- Job: the journal on which a lifting suit's thigh pad tilts, at the end of the leg arm.
- The arm is an aluminium 6061 tube, 20 × 2.5 mm. Its end face is the datum, and the axle must become one with it.
- The pad's nylon barrel is 44 mm long, 22 mm outside and bored 12.4 mm. Its middle lies 28.3 mm from the datum.
- The barrel must turn freely ±20°. An M5 × 16 set screw, square to the axle at the barrel's middle, is the tilt stop. It points straight back when the wearer stands upright, at 75° to the arm, which runs up and back from the pad.
- The pad comes off for washing: an M6 × 12 screw with an 18 × 1.6 mm washer closes the free end.
- Load: 136 N across the axle at the barrel's middle, with each lift.
- Sweat and rain; 300 needed a year.

Since the tube is 6061, the axle is turned from 6061-T6 and welded to it. A 14.8 mm plug, 12 mm long, enters the 15 mm bore and lines the two up. A 20 mm collar matches the tube's outside for the weld.

The collar is 6 mm thick, which keeps the weld off the running face. From there a 12 mm journal runs on for 44.6 mm. That is 0.6 mm longer than the barrel, so the end washer tightens on the axle and never pinches the pad.

At the journal's root the moment is 136 N × 22.3 mm = 3.0 N m, and the bending stress 3,030 / 170 = 18 MPa, which is low enough for aluminium.

The M5 hole crosses the axle 28.3 mm from the tube. The round plug leaves the hole's angle open, so a pin through the hole in the welding jig sets it at 75° to the arm, turned one way for left arms and the other way for right ones. The M6 thread in the end is 12 mm deep, and its drilling stops short of that hole.

The part in build123d (millimetres):

```python
"""Pad axle."""

import math
from math import radians, tan
from build123d import *

THIGH_X = 96  # the barrel's middle, from the suit's middle plane
LEAD_IN = 0.4  # chamfer on the collar's rim
ARM_D = 20
ARM_WALL = 2.5
PLUG_L = 12
AXLE_D = 12
AXLE_COLLAR = 6
BARREL_L = 44
STOP_PIN = (5, 16)
BARREL_FLOAT = 0.6
ARM_END_X = THIGH_X + BARREL_L / 2 + BARREL_FLOAT / 2 + AXLE_COLLAR


def half_section(points):
    """The face to revolve, from corners (r, z) or (r, z, chamfer)."""
    return Face(Wire.make_polygon([(r, 0, z) for r, z in chamfered(points)]))


def chamfered(points):
    out = []
    for before, p, after in zip(points[-1:] + points, points, points[1:] + points[:1]):
        toward = lambda q: tuple(p[i] + (q[i] - p[i]) * p[2] / math.dist(p[:2], q[:2]) for i in (0, 1))
        out += [toward(before), toward(after)] if len(p) > 2 else [p]
    return out


PITCH = {2.5: 0.45, 3: 0.5, 4: 0.7, 5: 0.8, 6: 1, 16: 1.5}


def tapped(size, depth):
    """A blind tapped hole from z = 0 down, with its core drilled three pitches deeper."""
    core, floor = (size - PITCH[size]) / 2, -depth - 3 * PITCH[size]
    return Solid.revolve(half_section([(0, 0), (size / 2, 0), (size / 2, -depth), (core, -depth), (core, floor), (0, floor - core * tan(radians(20)))]), 360, Axis.Z)


PLUG_R = ARM_D / 2 - ARM_WALL - 0.1
AXLE_END, AXLE_THREAD, STOP_PIN_AT = AXLE_COLLAR + BARREL_FLOAT + BARREL_L, 12, ARM_END_X - THIGH_X
AXLE = [(0, -PLUG_L), (PLUG_R, -PLUG_L, 1), (PLUG_R, 0), (ARM_D / 2, 0), (ARM_D / 2, AXLE_COLLAR, LEAD_IN), (AXLE_D / 2, AXLE_COLLAR), (AXLE_D / 2, AXLE_END, 0.6), (0, AXLE_END)]

with BuildPart() as part:
    revolve(half_section(AXLE), Axis.Z)
    with Locations((0, 0, AXLE_END)):
        add(tapped(6, AXLE_THREAD), mode=Mode.SUBTRACT)
    with Locations((0, 0, STOP_PIN_AT)):
        Cylinder(STOP_PIN[0] / 2, 30, rotation=(0, 90, 0), mode=Mode.SUBTRACT)

result = part.part
```
